A necklace clasp is built on a 2.8 mm tube bent to a ring of 5.7 mm centre-line radius. Connectors with 3.3 mm eyes slide along it. We need a stop that is fixed round the tube and that no eye can pass. The same piece serves at three places, so that's 900 a year for 300 necklaces.

Take the tube's axis at the stop's mid-plane as datum. At the tightest place, a sliding knob comes close beside the stop. Stay within 0.55 mm either side of the mid-plane.

The stop slides on from the tube's open end before it is fixed, so it must follow the curve. It touches skin and sweat all day, and connectors knock against it. No dies will be cut for it.

A plain closed band does this job. It is 4.1 mm outside, 0.8 mm more than the eye's bore, so an eye can't ride over it even when pushed to one side. Its 1.0 mm width keeps it 0.05 mm inside the room beside the knob.

The bore is 2.9 mm. Over the band's 1.0 mm width the tube curves by only about 0.02 mm, so 0.1 mm of play lets it slide round to its place and still leaves a narrow gap to weld.

It is made of 316 stainless band wire, 1.0 x 0.6 mm, bent to a ring and welded shut; that needs no die. The edges are rounded to 0.28 mm, nearly half the band's thickness, so nothing sharp meets the skin or the connectors. It is tumbled and polished before it goes on.

CAD program (CadQuery, mm):

```python
"""Collar."""

import cadquery as cq

TUBE_D = 2.8
PLAY = 0.1
COLLAR_W, COLLAR_BAND, COLLAR_EDGE_R, COLLAR_BORE = 1.0, 0.6, 0.28, TUBE_D + PLAY
COLLAR_R = (COLLAR_BORE + COLLAR_BAND) / 2

profile = (
    cq.Sketch()
    .push([(COLLAR_R, 0)])
    .rect(COLLAR_BAND, COLLAR_W)
    .reset()
    .vertices()
    .fillet(COLLAR_EDGE_R)
)

collar = cq.Workplane("XZ").placeSketch(profile).revolve(360, (0, 0, 0), (0, 1, 0))

result = collar
```
